Design the terminal that joins a house's ground-rod wire to the neutral bar of an outdoor meter socket. We need 60,000 a year, one per socket.

Measure from the centre of an M6 stud that comes through the bar, and from the bar's front face.

- The bar is tinned copper, 25 mm wide, and runs level. The stud is on its centre line and stands 14.5 mm proud. It takes a washer 14 mm across and 1.5 mm thick, and a nut 5.2 mm high.
- Two round stops rise 2 mm from the bar. They are 4 mm across, centred 26.3 mm to the right of the stud and 6.5 mm above and below the centre line. They are there to keep the terminal from turning.
- The copper wire is 14 to 2 AWG, 1.6 to 7.4 mm across. Its cut end is pushed up from below, parallel to the bar's face.
- An M6 x 16 set screw, driven from the front, must grip every size.
- The air is damp. A 10 kA fault may pass until the supply fuse clears.

One L-shaped section does the whole job: a 6 mm tang for the stud and a block 16 mm wide and 20 mm high for the wire. The 8 mm wire bore is part of the extruded section, so after sawing to 16 mm only the stud hole and the screw's thread remain to be made.

The bore takes 2 AWG with 0.6 mm to spare. The set screw has 9 mm of thread above it. Run home, its tip stops about 0.8 mm above the bottom of the bore, so it still pinches a 1.6 mm wire, and its head end is just below the block's top.

Washer, nut and tang take 12.7 of the stud's 14.5 mm. The block starts 8 mm from the stud, 1 mm clear of the washer, but the 0.8 mm fillet at its foot leaves the washer only 0.2 mm. Holding the lug against the stops, as below, adds 0.3 mm.

The block's flat end stands 0.3 mm from the two stops. The 0.3 mm of play round the stud could let its corners slip past them, so the fitter holds the lug against the stops while tightening the nut.

The material is 6061-T6, tinned because bare aluminium would corrode against copper in damp air. The 10 kA fault remains to be tested.

The model, in build123d:

```python
"""Ground lug. The origin is on the bar's front face under the wire bore, 16 mm to the right of the stud; y is up, z out from the bar."""

from build123d import *

M6 = 6
M6_CLEAR = 6.6
GROUND_W, GROUND_H, GROUND_BORE, GROUND_AXIS, GROUND_TANG, GROUND_REACH = 16, 20, 8, 7, 6, 16  # 14 to 2 AWG


def ground_lug_section():
    x, tip = GROUND_W / 2, -GROUND_REACH - GROUND_W / 2
    with BuildSketch() as section:
        Polygon((x, 0), (x, GROUND_H), (-x, GROUND_H), (-x, GROUND_TANG), (tip, GROUND_TANG), (tip, 0), align=None)
        fillet(section.vertices(), 0.8)
        with Locations((0, GROUND_AXIS)):
            Circle(GROUND_BORE / 2, mode=Mode.SUBTRACT)
    return section.sketch


with BuildPart() as lug:
    extrude(Plane.XZ * ground_lug_section(), GROUND_W / 2, both=True)
    with Locations((0, 0, GROUND_H)):
        Hole(M6 / 2, GROUND_H - GROUND_AXIS)
    with Locations((-GROUND_REACH, 0)):
        Hole(M6_CLEAR / 2)

result = lug.part
```
